- Keeps a copper current bar, at up to about 30 V, off the steel bridge that it hangs under.
- Datum: the left of two M6 screws that draw the bar up to the bridge; the second is 20 mm to its right. Each pulls with about 5 kN. They are already insulated inside the bar.
- Bar: flat top, from 10 mm left of the datum to well past the bridge on the right, and from 35 mm in front to 10 mm behind.
- Bridge: flat underside, from 29 mm left to 86 mm right, and from 11 mm in front to 13 mm behind, where a steel plate stands. 40 mm right of the datum, a steel screw head stands 4.5 mm out of its front, over a braid end and 4 mm above the underside.
- Braid ends, of copper and 6 mm thick, lie on the bar from 12 mm in front.
- Warm air, flux dust.
- 60 a year.

Thirty volts asks little of an insulator; the clamping asks more. A flat piece of 3 mm phenolic laminate, milled from sheet, does both jobs.

It is 70 x 22 mm. It reaches 2 mm past the bar's left end, so dust has no short bridge there, and 2 mm past its rear edge. In front it stops 2 mm before the braid ends, and behind 1 mm before the plate. The plate is only 3 mm from the bar, so dust can still bridge that gap, and it has to be kept clean.

The tightest gaps are in front. The braid ends are live too, stand 3 mm higher than the bridge's underside and clear its front by 1 mm of air, which this piece does not fill. Turned a few degrees, they touch the bridge. The screw head in the bridge's front clears the top of the braid end below it by 4 - 3 = 1 mm too. Hold the braid ends square while their bolts are tightened, check both gaps afterwards, and keep them clean.

The bar bears on about 68 x 20 mm of it. Two screws at 5 kN give 10,000 / 1,360 = 7 MPa, which is light for the laminate.

To the right it ends 58 mm from the datum. For the last 28 mm of the bridge, the 3 mm of air alone insulates, so that gap has to be kept clean. The two holes are plain, 6.6 mm, since the screws' own insulation sits in the bar.

CAD program (FreeCAD, mm):

```python
"""Bar insulator. The datum, the left screw, is at x = -20, y = -50; the front is toward -y, and the bar's top is at z = -75."""

import FreeCAD as App
import Part
from FreeCAD import Vector

CLEAR = {3: 3.4, 4: 4.5, 5: 5.5, 6: 6.6, 8: 9, 10: 11, 12: 13.5, 16: 17.5}
ROLL_D = 50
STRIP_Y = -ROLL_D / 2
LINER_T = 4
FRONT_Y = STRIP_Y - LINER_T
FRONT_T = 8
FRONT_FACE = FRONT_Y - FRONT_T
BRIDGE_FRONT = -61
BAR_TOP = -75
BAR_X = (-30, 106)
BAR_SCREWS = [(-20, -50), (0, -50)]
INSULATOR_T = 3


def block(x, y, z):
    return Part.makeBox(x[1] - x[0], y[1] - y[0], z[1] - z[0], Vector(x[0], y[0], z[0]))


plate = block((BAR_X[0] - 2, BAR_X[0] + 68), (BRIDGE_FRONT + 1, FRONT_FACE - 1), (BAR_TOP, BAR_TOP + INSULATOR_T))
for x, y in BAR_SCREWS:
    plate = plate.cut(Part.makeCylinder(CLEAR[6] / 2, INSULATOR_T + 2, Vector(x, y, BAR_TOP - 1)))

result = plate
Part.show(result)
```
